This piece carries a USB camera and lets it tilt. Use the middle of the tilt axis as datum, x along the lens, y along the axis, z up. It fits over a fixed arm 47 mm wide, whose sides end in a 7 mm radius round the axis. An M3 screw enters from each side on the axis, with 7 mm washers, and clamps the two together with 200 N.

The camera's board is 32 square, with M2 holes on a 28 mm square, and stands on 11 mm standoffs. A plug about 6.6 wide goes into the board's back at z −12.5, so its lead has to come through. The view must swing from 60 degrees down to 45 up. Our folds scatter by 0.25 a side. Make it for 2,000 robots a year, used indoors.

A U over the arm gives two ears for the clamp and a flat front for the camera. It is laser-cut and folded from 2 mm 5052-H32 aluminium, then anodised black.

Inside it measures 47.8, which is 0.4 of play a side. That is more than the 0.25 scatter of the folds, so it slides on unless arm and bracket are both at their worst. The front's inner face lies 9 mm from the axis, so it passes the arm's 7 mm ends with 2 mm to spare. The ears reach 7.5 behind the axis, and 10 mm corner radii keep them short as they turn.

The strip is 27.4 high, but the camera's holes lie 14 above and below the axis, just past its edges. Four round lobes of 3.4 radius carry them. A notch 12 wide in the lower edge, up to 8 below the axis, lets the plug and lead through.

The model, in build123d:

```python
"""Camera bracket. A U that straddles the arm; origin on the pivot, x along the lens."""

import math
from build123d import *

SHEET, BEND_R = 2, 2
M3_CLEAR = 3.2
M2_CLEAR = 2.2
ARM_W = 47
FORK_PLAY = 0.4  # a side, as folded, against 0.25 of scatter; the first 40 N of a thumb screw's 200 spring the arm's side out against the ear
BRACKET_W = ARM_W + 2 * (FORK_PLAY + SHEET)
BRACKET_FRONT, BRACKET_BACK, BRACKET_H, BRACKET_R, LOBE_R = 11, 7.5, 27.4, 10, 3.4
NOTCH_W, NOTCH_TOP = 12, -8
CAMERA_HOLES = [(i * 14, j * 14) for i in (-1, 1) for j in (-1, 1)]  # USB camera module, 28 square
CUT = Mode.SUBTRACT


def block(x0, x1, y0, y1, z0, z1, mode=Mode.ADD):
    """A box between six faces."""
    with Locations(((x0 + x1) / 2, (y0 + y1) / 2, (z0 + z1) / 2)):
        Box(abs(x1 - x0), abs(y1 - y0), abs(z1 - z0), mode=mode)


def rods(d, start, end, at=((0, 0),), on=Plane.XY, mode=Mode.ADD, draft=0):
    """Bosses or holes square to a plane; with draft they are d across at start and narrow toward end."""
    length, way = abs(end - start), Rot(0 if end > start else 180, 0, 0)
    with Locations(*[on.location * Pos(u, v, start) * way for u, v in at]):
        if draft:
            Cone(d / 2, d / 2 - length * math.tan(math.radians(draft)), length, align=(Align.CENTER, Align.CENTER, Align.MIN), mode=mode)
        else:
            Cylinder(d / 2, length, align=(Align.CENTER, Align.CENTER, Align.MIN), mode=mode)


def outline(*corners, on=Plane.XY):
    """A closed sketch through corners (u, v) or (u, v, radius)."""
    area = sum(a[0] * b[1] - b[0] * a[1] for a, b in zip(corners, corners[1:] + corners[:1]))
    with BuildSketch(on) as sketch:
        Polygon(*[c[:2] for c in corners[:: 1 if area > 0 else -1]], align=None)
        for u, v, radius in (c for c in corners if len(c) > 2):
            fillet(sketch.vertices().sort_by_distance((u, v, 0))[0], radius)
    return sketch.sketch


def bent_section(*middle, on):
    """The section of a bent sheet whose middle plane runs through these corners."""
    ways = [(Vector(b) - Vector(a)).normalized() for a, b in zip(middle, middle[1:])]
    sides = {1: [], -1: []}
    for corner, before, after in zip(middle, ways[:1] + ways, ways + ways[-1:]):
        mitre = Vector(-before.Y - after.Y, before.X + after.X) / (1 + before.dot(after)) * SHEET / 2
        turn = before.cross(after).Z
        for side, corners in sides.items():
            point = Vector(corner) + mitre * side
            corners.append((point.X, point.Y) + ((BEND_R + SHEET * (turn * side < 0),) if abs(turn) > 0.01 else ()))
    return outline(*sides[1], *sides[-1][::-1], on=on)


ALONG_Y = Plane((0, 0, 0), x_dir=(0, 0, 1), z_dir=(0, 1, 0))  # u is z, v is x


def bracket_face(half, on=Plane.XY):
    """The camera bracket's front: four lobes for the standoffs, and a notch for the lead."""
    with BuildSketch(on) as face:
        Rectangle(2 * half, BRACKET_H)
        with Locations(*CAMERA_HOLES):
            Circle(LOBE_R)
        with Locations((0, -BRACKET_H / 2)):
            RectangleRounded(NOTCH_W, BRACKET_H + 2 * NOTCH_TOP, LOBE_R, mode=CUT)
        fillet([v for v in face.vertices() if abs(abs(v.Y) - BRACKET_H / 2) < 0.01 and abs(v.X) < half - 1], SHEET / 2)
        with Locations(*CAMERA_HOLES):
            Circle(M2_CLEAR / 2, mode=CUT)
    return face.sketch


y, x, flat = (BRACKET_W - SHEET) / 2, BRACKET_FRONT - SHEET / 2, BRACKET_W / 2 - SHEET - BEND_R
with BuildPart() as bracket:
    extrude(bent_section((-BRACKET_BACK, -y), (x, -y), (x, y), (-BRACKET_BACK, y), on=Plane.XY), BRACKET_H / 2, both=True)
    fillet(bracket.edges().filter_by(Axis.Y).group_by(Axis.X)[0], BRACKET_R)
    block(0, BRACKET_FRONT, -flat, flat, -BRACKET_H, BRACKET_H, CUT)
    extrude(bracket_face(flat, Plane.YZ.offset(BRACKET_FRONT)), -SHEET)
    rods(M3_CLEAR, -BRACKET_W, BRACKET_W, on=ALONG_Y, mode=CUT)

result = bracket.part
```
